- Three cabinet panels can be taken off by hand, and each has a safety switch that stops the drives. This part holds the switch under the frame's upper rail: 120 a year.
- Datum: underside of the rail, at its outer face. The rail is a 60 mm square tube with 6 mm corner radii.
- Switch: 31 mm thick along the rail. It reaches from 9.5 to 40.5 mm behind the datum, and from 4 mm below it to 100 mm below at the cable gland.
- Its two 4.3 mm through holes run along the rail, 15 and 35 mm behind the datum and 37 mm below it.
- The panel's tongue enters from the front, 18 mm below the datum.
- Loads: 100 N in or out at the tongue; a 50 N knock sideways at the gland.
- The switch must not shift, or the panel could be off with the drives live.

The switch is screwed on through its side, so a plain plate standing square to the panel holds it. It is laser-cut from 4 mm S235, tapped, and welded by its top edge to the rail.

- **Width, 36 mm:** it starts 7 mm behind the rail's face, just past the tube's rounded corner, so the whole edge meets flat steel. It covers the switch with 2.5 mm to spare on each side.
- **Direction:** the tongue pushes and pulls along this width, where the plate is stiffest.
- **Thickness:** a knock of 50 N at the gland gives 50 x 100/(36 x 4²/6) = 52 N/mm² at the weld.
- **Threads:** two M4, 20 mm apart. A 35 mm screw passes the 31 mm switch and ends flush with the plate's back, using all 4 mm of thread.
- **Height, 52 mm:** this leaves 15 mm below the threads. The rest of the switch hangs free, so its gland can be reached.

The model, in CadQuery:

```python
"""Interlock bracket.

The origin lies 25 mm behind the brief's datum and 4 mm below it, on the face that
the switch is screwed to; x points out to the panel, y up and z into the switch.
"""

import cadquery as cq

BRACKET_T = 4
INTERLOCK_HOLES = [(-10, -33), (10, -33)]
INTERLOCK_SCREW_D = 4

bracket = (
    cq.Workplane("XY", origin=(0, -48, -BRACKET_T))
    .box(36, 48 + BRACKET_T, BRACKET_T, centered=(True, False, False))
    .faces(">Z")
    .workplane(origin=(0, 0, 0))
    .pushPoints(INTERLOCK_HOLES)
    .hole(INTERLOCK_SCREW_D)
)

result = bracket
```
